- Holds a robot's rear bumper: five touch segments at a pitch of 100 mm, the middle one square, its neighbours turned 19°, the outer ones a further 29°.
- Datum: middle of the bumper's outer face; y inward, z from the floor.
- Each segment slides 6 mm inward on two pins, 32 mm either side of its middle, z 74, in bushes 8 mm outside. At full travel its edges, z 59 to 86, must meet a stop 21 mm behind its face.
- Each has a switch 34 mm behind its face, under z 88: two M2 screws 9.5 apart, adjustable inward.
- Floor pan's lip: z 88, M4 at x ±65, ±120, y 164.6.
- Casters: x ±70, y 101, top plates 77 x 67 at z 94, fitted from below. Their mounting plate is tied down by 7.1 mm spacers at x ±121, y 113.
- A cable with its plug passes at y 143: 22 mm grommet.
- Push: 100 N on one segment. 60 a year.

Ten bushes must face five directions from one level plate. A single 3 mm sheet of 5052-H32 does that: laser-cut, with two 30 mm tabs bent down behind each segment, then powder-coated. The bush seats are drilled and reamed after bending, so they line up with the pins.

The tabs are also the stops. If one tab takes the whole 100 N at its lower edge, 29 mm below the plate, the stress is 2,900 / (30 x 3² / 6) = 64 MPa, about a third of yield.

Two 84 x 74 mm windows let the casters' top plates through with 3.5 mm all round. Beside them, 7.1 mm holes take the spacers to the casters' plate.

Each switch has two 6 x 3 mm slots, so it can be slid inward until it trips and then tightened. The cable passes through a 22 mm hole on the midline, just inward of the windows.

The model, in CadQuery:

```python
"""Rear carrier."""

import math
import cadquery as cq

T = 1.6  # body sheet
FLANGE_HOLE = 12
CLEAR = {2: 2.4, 3: 3.4, 4: 4.5, 5: 5.5, 6: 6.6}
GROMMET_HOLE = 22
PAN_REAR = 100
CASTER_X, CASTER_Y = 70, 174  # two casters, as far apart as they can swivel inside the rear bumper
CASTER_WINDOW = (84, 74)
BUMPER_REAR, BUMPER_PITCH, BUMPER_ANGLES = 275, 100, (19, 48)
SEGMENT_LOW = 59
PAD_T = 5
CARRIER_UNDER, CARRIER_T, TAB_IN, TAB_OUT = 88, 3, 12, 42
PROP_D = 7.1  # self-clinching spacers between the rear carrier and the casters' plate
CARRIER_Z = CARRIER_UNDER + CARRIER_T
SWITCH_HOLES = 9.5
SWITCH_SLOT = (6, 3)
PIN_X, PIN_Z, PIN_L, BUMPER_SWITCH_Y = 32, 74, 20, 34
BUSH_HOLE = 8
BUSH_FLANGE_T = 1
TAB_Y = PAD_T + PIN_L - BUSH_FLANGE_T - CARRIER_T

SEGMENTS, _x, _y = [cq.Location()], BUMPER_PITCH / 2, 0
for _a in BUMPER_ANGLES:
    _dx = math.cos(math.radians(_a)) * BUMPER_PITCH / 2
    _dy = math.sin(math.radians(_a)) * BUMPER_PITCH / 2
    SEGMENTS = [
        cq.Location((-(_x + _dx), _y + _dy, 0), (0, 0, 1), -_a),
        *SEGMENTS,
        cq.Location((_x + _dx, _y + _dy, 0), (0, 0, 1), _a),
    ]
    _x, _y = _x + 2 * _dx, _y + 2 * _dy

REAR_CARRIER_SCREWS = [(x, -(PAN_REAR + FLANGE_HOLE - T)) for x in (-120, -65, 65, 120)]
PROP_X, PROP_Y = 121, 162
PROP_SCREWS = [(PROP_X, -PROP_Y), (-PROP_X, -PROP_Y)]
REAR_CABLE = (0, -132)

# A plate with a pair of tabs turned down behind each segment
edge = TAB_Y + 2 * CARRIER_T
ends = [
    (SEGMENTS[k] * cq.Location((s * TAB_OUT, edge, 0))).toTuple()[0][:2]
    for k, s in ((2, 1), (3, -1), (3, 1), (4, -1), (4, 1))
]
corners = [*ends, (150, BUMPER_REAR - PAN_REAR)]
plate = (
    cq.Workplane("XY", origin=(0, 0, CARRIER_UNDER))
    .polyline(corners + [(-x, y) for x, y in corners[::-1]])
    .close()
    .extrude(CARRIER_T)
    .edges("|Z and >Y")
    .fillet(10)
)

bend_end = CARRIER_Z - 2 * CARRIER_T
tab = (
    cq.Workplane("YZ")
    .moveTo(edge + 2, CARRIER_Z)
    .lineTo(edge, CARRIER_Z)
    .tangentArcPoint((TAB_Y, bend_end), relative=False)
    .lineTo(TAB_Y, SEGMENT_LOW)
    .lineTo(TAB_Y + CARRIER_T, SEGMENT_LOW)
    .lineTo(TAB_Y + CARRIER_T, bend_end)
    .tangentArcPoint((edge, CARRIER_UNDER), relative=False)
    .lineTo(edge + 2, CARRIER_UNDER)
    .close()
    .extrude(TAB_OUT - TAB_IN)
)
for segment in SEGMENTS:
    for x in (TAB_IN, -TAB_OUT):
        plate = plate.union(cq.Workplane(obj=tab.val().moved(segment * cq.Location((x, 0, 0)))))

pins = (
    cq.Workplane("XZ", origin=(0, PAD_T, 0))
    .pushPoints([(PIN_X, PIN_Z), (-PIN_X, PIN_Z)])
    .circle(BUSH_HOLE / 2)
    .extrude(-PIN_L)
)
# For the screws of the switches
switch_slots = (
    cq.Workplane("XY", origin=(0, BUMPER_SWITCH_Y, CARRIER_UNDER))
    .rarray(SWITCH_HOLES, 1, 2, 1)
    .slot2D(*SWITCH_SLOT, 90)
    .extrude(CARRIER_T)
)
openings = pins.union(switch_slots)
for segment in SEGMENTS:
    plate = plate.cut(cq.Workplane(obj=openings.val().moved(segment)))

# the casters go in through these
windows = (
    cq.Workplane("XY", origin=(0, BUMPER_REAR - CASTER_Y, CARRIER_UNDER))
    .rarray(2 * CASTER_X, 1, 2, 1)
    .rect(*CASTER_WINDOW)
    .extrude(CARRIER_T)
    .edges("|Z")
    .fillet(8)
)
plate = plate.cut(windows)

plate = (
    plate.copyWorkplane(cq.Workplane("XY", origin=(0, BUMPER_REAR, CARRIER_Z)))
    .pushPoints([(x, y) for x, y in [REAR_CABLE]])
    .hole(GROMMET_HOLE)
    .pushPoints(REAR_CARRIER_SCREWS)
    .hole(CLEAR[4])
    .pushPoints(PROP_SCREWS)
    .hole(PROP_D)
)

# The rear bumper's frame is turned half way round, so its y runs forward from BUMPER_REAR
result = plate
```
